Each end of the cabin round a tube laser's cutting head needs a wall that stops spatter but lets the chuck carriages run through; that makes 80 a year. From the bed's centre plane (y, towards the back) and the floor (z), the wall joins the front sheet's edge at y = -784, the back sheet at y = 1,163 and the roof at z = 2,683, and the back corner reaches down to z = 220, level with the top of the sleepers under the bed's beams but with none of them underneath. What passes is a round hood of 450 mm radius about y = 0, z = 1,275, with a drive on its front flank up to z = 1,711, a carriage out to 529 mm in front and 511 mm behind, up to z = 1,270, and behind it cable carriers on arms out to y = 810 and up to z = 955.

The wall carries only itself between three welded edges, so 2 mm DC01 is enough, cut flat and powder coated with the cabin. All the design is in the outline.

The hood's crown reaches z = 1,725, so the upper panel ends at 1,748, 23 mm above it. Behind the carriage the sheet comes down at y = 567, which leaves 56 mm at the side. It stops at z = 977, 22 mm above the cable carriers. From there a strip 133 mm wide runs down to z = 220 at the back corner, from y = 1,030 to 1,163.

One stepped edge of straight cuts clears everything, and the same piece fits both ends without being mirrored. The opening stays open, so the wall shields from spatter but doesn't make the cabin light-tight. It reaches above eye level, and scatter from the 3 kW beam, invisible at 1,070 nm, can blind whoever looks in. The carriages need the opening, so the cure lies outside this wall. The cabin's designer is asked to close off the floor in sight of either opening with laser-proof screens from the ground to 2 m, above both the cut and people's eyes, with their gates on the laser's interlock. They run round the loader and the infeed at one end and round the outfeed at the other, and meet the cabin without a gap. Below the cabin's door the front sheet ends at z = 1,270 and lets scatter out too, so a laser-proof gate on the same interlock must fill the space from there to the ground. The model still lacks these screens and their gates, and the laser must not be run until they stand.

The part in CadQuery (millimetres):

```python
"""Cabin side. Chucks and cable carriers pass through its opening."""

import cadquery as cq

SKIN = 2
BED_Z = 220
CABIN_Y = (-900, 1165)
CABIN_TOP = 2683
PASSAGE = [(-784, 1748), (567, 1748), (567, 977), (1030, 977), (1030, BED_Z)]

back = CABIN_Y[1] - SKIN
result = (
    cq.Workplane("YZ")
    .polyline([*PASSAGE, (back, BED_Z), (back, CABIN_TOP), (PASSAGE[0][0], CABIN_TOP)])
    .close()
    .extrude(SKIN)
)
```
